- Insulates one slot of a motor's steel core from the two coils in it, at 220 V.
- The core is 112 mm long. Each slot lies between two parallel-sided teeth, 10 mm wide, whose centre lines lean 15° to either side of the slot's own.
- Measured from the motor's axis along a tooth, the slot runs from 39 mm (back of the tooth tips) to 53.5 mm (floor). Both faces are square to the tooth, so the floor is two flats that meet at an angle in the middle of the slot. The slot's corners have a radius of 0.8 mm and its mouth is 3.4 mm wide.
- A needle winds the coils through the mouth; afterwards a wedge shuts the mouth from inside. Resin then fills the slot.
- Plastic caps as wide as the teeth sit on both ends of the core.
- Up to 130 °C in the running motor, and 150 °C once, while the glue between core and housing cures.
- 120,000 a year.

Every tenth of a millimetre here is taken from the copper, so I want a thin film rather than a moulded tube. PET film faced with aramid paper, 0.25 mm in all, insulates well and folds cleanly. This laminate is class F, good to 155 °C, but the slot's temperature still has to be confirmed on a running motor.

A steel-rule die cuts a flat blank, which is folded five times to follow the slot with 0.02 mm of play. The two edges turn in behind the tooth tips as lips 3.6 mm wide. The steel there is 3.7 mm wide, so the lips cover it almost to the mouth and stay out of the needle's way. They also give the wedge a seat that is insulated from the core.

The liner is 117 mm long and stands 2.5 mm out of the core at each end. There it laps the sides of the end caps, so the wire meets no bare steel edge.

CAD program (CadQuery, mm):

```python
"""Slot liner. Lines one slot, and stands proud of the stack at both ends; folded from a flat blank."""

import math
import cadquery as cq

SLOTS = 12
SHEET, SHEETS = 0.5, 224
STACK = SHEET * SHEETS
TOOTH_W, SHOE_X, YOKE_X, SLOT_R = 10, 39, 53.5, 0.8
LINER_T, LINER_PLAY, LINER_PROUD, LINER_LIP = 0.25, 0.02, 2.5, 3.6
PITCH = 360 / SLOTS


def polar(radius, degrees):
    return radius * math.cos(math.radians(degrees)), radius * math.sin(math.radians(degrees))


def rounded_prism(points, height):
    """A prism on a closed outline through (x, y) or (x, y, corner radius)."""
    prism = cq.Workplane("XY").polyline([p[:2] for p in points]).close().extrude(height)
    for radius in sorted({p[2] for p in points if len(p) > 2}):
        corners = [p[:2] for p in points if p[2:] == (radius,)]
        prism = (
            prism.edges("|Z")
            .filter(lambda e: any(math.dist((e.Center().x, e.Center().y), c) < 1e-5 for c in corners))
            .fillet(radius)
        )
    return prism


def turn(point, degrees):
    c, s = polar(1, degrees)
    return (point[0] * c - point[1] * s, point[0] * s + point[1] * c, *point[2:])


def slot_outline(inset, lip):
    """The line of the liner in a slot that lies along +X, between the teeth at half a pitch to either side."""
    shoe, flank, yoke, r = SHOE_X + inset, -TOOTH_W / 2 - inset, YOKE_X - inset, SLOT_R - inset + LINER_PLAY
    side = [turn(p, PITCH / 2) for p in ((shoe, -TOOTH_W / 2 - lip), (shoe, flank, r), (yoke, flank, r))]
    return [*side, (yoke / math.cos(math.radians(PITCH / 2)), 0, r), *[(p[0], -p[1], *p[2:]) for p in reversed(side)]]


LINER_SECTION = slot_outline(LINER_PLAY, LINER_LIP) + slot_outline(LINER_PLAY + LINER_T, LINER_LIP)[::-1]
LINER_L = STACK + 2 * LINER_PROUD

result = rounded_prism(LINER_SECTION, LINER_L)
```
